Upright wall between two bays of an oak cabinet, 600 a year. In mm: H is height from floor, D depth from front.
- Bottom board ends at H103, top starts at H1,094: 8 mm dowels at D81, 209, 337.
- Drawer decks on both faces: 8 mm dowels 12 deep at H874.5, one deck's at those depths, the other's 32 further back.
- Front rail: D42 to 61, H808 to 884, its lip reaching forward to D20.5. A head rail fills the front to D42 above H1,050.
- Backs: 6 thick, front at D388, 4.5 into each face.
- Doors: shut to D19; behind the glazed one a steel batten from H373 to 743 reaches D25, and its screw heads D27.4.
- Both faces: 5 mm shelf pins 8 deep (D57.5, 345.5; H308.5, 340.5, 372.5), runner screws 14 deep (H921; D57.5, 89.5, 281.5, 313.5); one face: hinge-plate screws (D57.5; H144, 176, 759, 791).
- Loads: 20 kg a shelf, 25 kg a drawer.

Almost everything here happens on both faces, so the thickness comes first. I use 19 mm edge-glued oak with upright grain: two 5 mm back grooves still leave 9 between them.

Most holes go right through, so the router drills them from one face and turns the panel only for the second groove. Two shelf pins share a hole, as 8 + 8 is less than 19. Two dowels cannot, as 12 + 12 is more, which is why the decks' rows are staggered. Runner screws 14 deep also take alternate holes.

The front edge stands at 20.5, 1.5 behind the shut doors, and steps back to 42 above the front rail, which clears the head rail. The rail's notch is 76.6 high, with 12 mm round reliefs so that its square corners seat. From 369 to 747 the edge is cut back to 29. That clears the screw heads by 1.6 and stops them if someone pushes the door.

CAD program (CadQuery, mm):

```python
"""Divider."""

import cadquery as cq

HEIGHT = 1110
FRAME_T = 42
HEAD_H = 60
T, TOP_T = 19, 16                          # panels and fronts; the top
SIDE_D = 400
GAP = 3
DRAWER_H = 175
GRIP_GAP = 32
WINDOW_Z = 393
HEAD_Z, TOP_Z = HEIGHT - HEAD_H, HEIGHT - TOP_T
DRAWER_Z = HEAD_Z - GAP - DRAWER_H
DOOR_TOP = DRAWER_Z - GRIP_GAP
DOOR_GAP = 1.5                             # between a shut door and the body
CASE_Y = T + DOOR_GAP
BACK_Y = 388
BOTTOM_Z, DECK_Z = 84, 865                 # undersides of bottom and decks
GRIP_DEEP, LIP_T = 20, 12                  # floor of the grip channel below the doors' top; its thickness
STOP_Y, RELIEF_Z = 29, (369, 747)          # what backs the steel battens; the dividers' relief for them
PLY, BACK_GROOVE = 6, 5
FIT = 0.6                                  # room in grooves, notches and housings for stock and coat
CORNER_R = 6                               # inside corners and reliefs left by the router
SHELF_T = 18
DECK_TOP, GROOVE_W = DECK_Z + T, PLY + FIT
GRIP_Z = DOOR_TOP - GRIP_DEEP - LIP_T
NOTCH_Z = (GRIP_Z - FIT / 2, DECK_TOP + FIT / 2)
PITCH, ROW_Y = 32, CASE_Y + 37
PIN_D = 5
PIN_Y = (ROW_Y, ROW_Y + 9 * PITCH)
PIN_Z = [WINDOW_Z - SHELF_T - PIN_D / 2 - i * PITCH for i in range(3)]
HINGE_Z = (160, 775)
RUNNER_Y = [ROW_Y + i * PITCH for i in (0, 1, 7, 8)]  # runners back to back take alternate holes
RUNNER_Z = 37                              # screw line above the deck
PAIR = (-PITCH / 2, PITCH / 2)
DOWEL_D = 8
IN_EDGE = 23
GLUE_ROOM = 1
TOP_DROP = 3                               # dowels sit lower under the thin top, clear of its face
DOWEL_Y = (81, 209, 337)
PILOT = 2.5
HANDS = (-1, 1)


def bore(points, d):
    """Holes right through the panel, at (y, z) points."""
    return cq.Workplane("YZ").pushPoints(points).circle(d / 2).extrude(T / 2, both=True)


def edge_dowels(z, depth):
    """Dowel holes from an edge at height z; a negative depth goes down."""
    return (
        cq.Workplane("XY", origin=(0, 0, z))
        .pushPoints([(0, y) for y in DOWEL_Y])
        .circle(DOWEL_D / 2)
        .extrude(depth)
    )


def divider_blank():
    """Notched for the grip rail, and relieved for the glazed door's batten."""
    relief = (
        cq.Workplane("XY")
        .box(T, 2 * (STOP_Y - CASE_Y), RELIEF_Z[1] - RELIEF_Z[0])
        .edges("|X")
        .fillet(CORNER_R)
        .translate((0, CASE_Y, sum(RELIEF_Z) / 2))
    )
    return (
        cq.Workplane("YZ")
        .polyline([
            (CASE_Y, BOTTOM_Z + T), (SIDE_D, BOTTOM_Z + T), (SIDE_D, TOP_Z), (FRAME_T, TOP_Z), (FRAME_T, NOTCH_Z[1]),
            (FRAME_T + T, NOTCH_Z[1]), (FRAME_T + T, NOTCH_Z[0]), (CASE_Y, NOTCH_Z[0]),
        ])
        .close()
        .extrude(T / 2, both=True)
        .cut(relief)
    )


divider = divider_blank().cut(bore([(FRAME_T + T, z) for z in NOTCH_Z], 2 * CORNER_R))
for s in HANDS:
    groove = (
        cq.Workplane("XY")
        .box(BACK_GROOVE, GROOVE_W, TOP_Z - BOTTOM_Z, centered=(True, False, False))
        .translate((s * (T - BACK_GROOVE) / 2, BACK_Y, BOTTOM_Z))
    )
    divider = divider.cut(groove)

divider = (
    divider
    .cut(bore([(y + step, DECK_Z + T / 2) for y in DOWEL_Y for step in (0, PITCH)], DOWEL_D))
    .cut(bore([(y, z) for y in PIN_Y for z in PIN_Z], PIN_D))
    .cut(bore([(ROW_Y, z + p) for z in HINGE_Z for p in PAIR], PILOT))
    .cut(bore([(y, DECK_TOP + RUNNER_Z) for y in RUNNER_Y], PILOT))
    .cut(edge_dowels(TOP_Z, -(IN_EDGE + TOP_DROP + GLUE_ROOM)))
    .cut(edge_dowels(BOTTOM_Z + T, IN_EDGE + GLUE_ROOM))
)

result = divider
```
